- Closes the junction box on a welding robot's elbow, over a motor, its belt and the cable plugs.
- Housing face: flat, 204 × 146 mm with 30 mm corners. Datum is its centre.
- Six M4 threads at x −62, 0 and 62, y ±67.5, usable 10 deep.
- The motor bracket's foot is screwed on the same face, out to x 96 and from y −45 to 9. It stands up to 8 mm high, its screw heads up to 13.
- A rubber gasket lies between, 0.8 thick when squeezed, with a 4 mm band round the edge and an eye at each screw.
- Allow 35 mm out of the face, in the middle, for plugs and looping leads.
- Grinding dust, weld spatter, knocks from jigs and people. It comes off for belt and plug work.
- It rides on the arm, so weight counts.
- Volume: 3000 a year.

A deep, light lid with six screw places at 3000 a year suits die casting, in A380. Sheet would need welded corners and separate screw pads.

The cover is 45 mm deep with a 2.5 mm wall, so 42.5 mm is free inside for the 35 mm of plugs and leads. The wall clears the bracket's foot by about 3 mm, so it can't grow much thicker inward there. Its sides lean in by 0.08, about 4.6°, to leave the die. The outer edge is rounded 18 mm, which lets it glance off a jig.

The screws lie only 5.5 mm inside the outline, where a plain wall would cover them. Each therefore has a scallop, 12 mm wide at the bottom, that opens outward for the driver and the die. The wall follows the scallop inside. Under each head 4 mm of metal remains, which presses the gasket's eye. An M4 × 12 screw then has 12 − 4 − 0.8 = 7.2 mm in the thread. The 4.5 mm holes are drilled in a jig.

The model, in FreeCAD:

```python
"""Junction cover. Its rim lies on y = 0 and it stands out toward -Y. The centre of the housing face is at x = 188, z = 195; the brief's y is Z here."""

import math
import FreeCAD as App
import Part
from FreeCAD import Vector

CLEAR = {3: 3.4, 4: 4.5, 5: 5.5, 6: 6.6, 8: 9, 10: 11, 12: 13.5, 16: 18}
HEAD = {3: (5.5, 2.5), 4: (7, 3), 5: (8.5, 4), 6: (10, 5), 8: (13, 6), 10: (16, 8), 12: (18, 10), 16: (24, 14)}  # ISO 4762: head, key
JUNCTION = (86, 290, 122, 268)
JUNCTION_DEPTH = 45
COVER_WALL = 2.5
COVER_RIM = 4


def polar(r, angle, centre=(0, 0)):
    return (centre[0] + r * math.cos(math.radians(angle)), centre[1] + r * math.sin(math.radians(angle)))


def oblong(u0, u1, v0, v1, r):
    return [(u0 + r, v0 + r, r), (u1 - r, v0 + r, r), (u1 - r, v1 - r, r), (u0 + r, v1 - r, r)]


def contour(level, outline, grow=0):
    """The wire round the four corner circles (x, z, radius) of an oblong, at y = level."""
    chain = []
    for k, (u, v, r) in enumerate(outline):
        points = [polar(r + grow, 180 + 90 * k + turn, (u, v)) for turn in (0, 45, 90)]
        chain.append([Vector(x, level, z) for x, z in points])
    edges = []
    for arc, following in zip(chain, chain[1:] + chain[:1]):
        edges += [Part.Arc(*arc).toShape(), Part.LineSegment(arc[2], following[0]).toShape()]
    return Part.Wire(edges)


def drafted(outline, end, edge, slope, grow=0):
    """The outline at y = 0, drawn in by the draft toward the end, where its edge is rounded."""
    solid = Part.makeLoft([contour(0, outline, grow), contour(end, outline, grow - slope * abs(end))], True, True)
    rims = [e for e in solid.Edges if abs(e.CenterOfMass.y - end) < 1e-4]
    return solid.makeFillet(edge, rims)


def scallop(d, start, end, centre, slope=0.05):
    """A cone toward -Y that widens from diameter d at the start."""
    height = start - end
    return Part.makeCone(d / 2, d / 2 + slope * height, height, Vector(centre[0], start, centre[1]), Vector(0, -1, 0))


JUNCTION_OUTLINE = oblong(*JUNCTION, 30)
JUNCTION_SCREWS = [(x, z) for x in (126, 188, 250) for z in (JUNCTION[2] + 5.5, JUNCTION[3] - 5.5)]
screw = 4
edge = 18
slope = 0.08


def cover_bodies():
    """Outside and room of a die-cast cover on y = 0, with a scallop for each screw."""
    top, notch = -JUNCTION_DEPTH, HEAD[screw][0] + 5
    outside = drafted(JUNCTION_OUTLINE, top, edge, slope)
    outside = outside.cut([scallop(notch, -COVER_RIM, top - 1, p) for p in JUNCTION_SCREWS])
    room = drafted(JUNCTION_OUTLINE, top + COVER_WALL, edge - COVER_WALL, slope, grow=-COVER_WALL)
    room = room.cut([scallop(notch + 2 * COVER_WALL - 1, 1, top, p) for p in JUNCTION_SCREWS])
    return outside, room


outside, room = cover_bodies()
screws = [
    Part.makeCylinder(CLEAR[screw] / 2, COVER_RIM + 1, Vector(x, 0.5, z), Vector(0, -1, 0))
    for x, z in JUNCTION_SCREWS
]
shell = outside.cut(room).cut(screws).removeSplitter()

result = shell
Part.show(result)
```
